An asteroid rover shakes itself off the ground with a spinning unbalanced mass. Design that mass.

- Unbalance: at least 50 g·mm, at 3,000 rpm.
- Motor shaft: 2 mm diameter, ending 11.6 mm from the motor's mounting face. From 5 mm outward it has a flat, 0.8 mm from the axis.
- Screw heads on the motor's bracket stand up to 4.1 mm from that face.
- The bracket's foot passes 14 mm from the shaft's axis, and reaches 11 mm from the motor's face.
- It must come off again for a motor change, and must not slip when the motor starts or stops at 7 mN·m.
- Vacuum, -80 to +80 °C.
- Two a year.

Room is tight, so density counts. Brass gives three times the unbalance of aluminium in the same space, and it mills and taps easily.

A half disc puts all the mass on one side. With 13 mm radius it passes the foot with 1 mm to spare. At 5 mm thick its unbalance is (2/3) × (13³ − 4.5³) × 5 × 0.0085 = 60 g·mm. It sits from 5 to 10 mm along the shaft, 0.9 mm clear of the screw heads. At full speed it pulls on the shaft with 60 × 10⁻⁶ × 314² = 5.9 N.

A round hub of 4.5 mm radius surrounds the reamed 2.02 mm bore, with 2.2 mm fillets where it meets the half disc's straight edge. The M2 thread for a set screw goes through the hub's light side, where it costs no unbalance. The screw bears on the shaft's flat, so torque doesn't rest on friction alone.

CAD program (FreeCAD, mm):

```python
"""Eccentric weight. z = 0 is its face toward the motor, 5 mm from the motor's mounting face; the shaft's flat faces -y."""

import math

import FreeCAD as App
import Part
from FreeCAD import Vector

SHAFT_D = 2
WEIGHT_R = 13
WEIGHT_T = 5
WEIGHT_HUB = 4.5
FILLET_R = 2.2

# The fillets touch the flat at y = 0 and the outside of the hub.
fillet_x = math.sqrt((WEIGHT_HUB + FILLET_R) ** 2 - FILLET_R ** 2)
fillet_centre = Vector(fillet_x, -FILLET_R, 0)
on_flat = Vector(fillet_x, 0, 0)
on_hub = fillet_centre * (WEIGHT_HUB / (WEIGHT_HUB + FILLET_R))
to_middle = (on_flat + on_hub) * 0.5 - fillet_centre
on_fillet = fillet_centre + to_middle * (FILLET_R / to_middle.Length)


def opposite(p):
    """The same point on the -x side."""
    return Vector(-p.x, p.y, p.z)


right = Vector(WEIGHT_R, 0, 0)
side = Part.Wire([
    Part.Arc(right, Vector(0, WEIGHT_R, 0), opposite(right)).toShape(),
    Part.LineSegment(opposite(right), opposite(on_flat)).toShape(),
    Part.Arc(opposite(on_flat), opposite(on_fillet), opposite(on_hub)).toShape(),
    Part.Arc(opposite(on_hub), Vector(0, -WEIGHT_HUB, 0), on_hub).toShape(),
    Part.Arc(on_hub, on_fillet, on_flat).toShape(),
    Part.LineSegment(on_flat, right).toShape(),
])
weight = Part.Face(side).extrude(Vector(0, 0, WEIGHT_T))

bore = Part.makeCylinder(SHAFT_D / 2 + 0.01, WEIGHT_T + 2, Vector(0, 0, -1))
weight = weight.cut(bore)

# Radial hole from the outside of the hub into the bore
hole = Part.makeCylinder(2 / 2, WEIGHT_HUB + 1, Vector(0, -WEIGHT_HUB - 1, WEIGHT_T / 2), Vector(0, 1, 0))
weight = weight.cut(hole)

result = weight
Part.show(result)
```
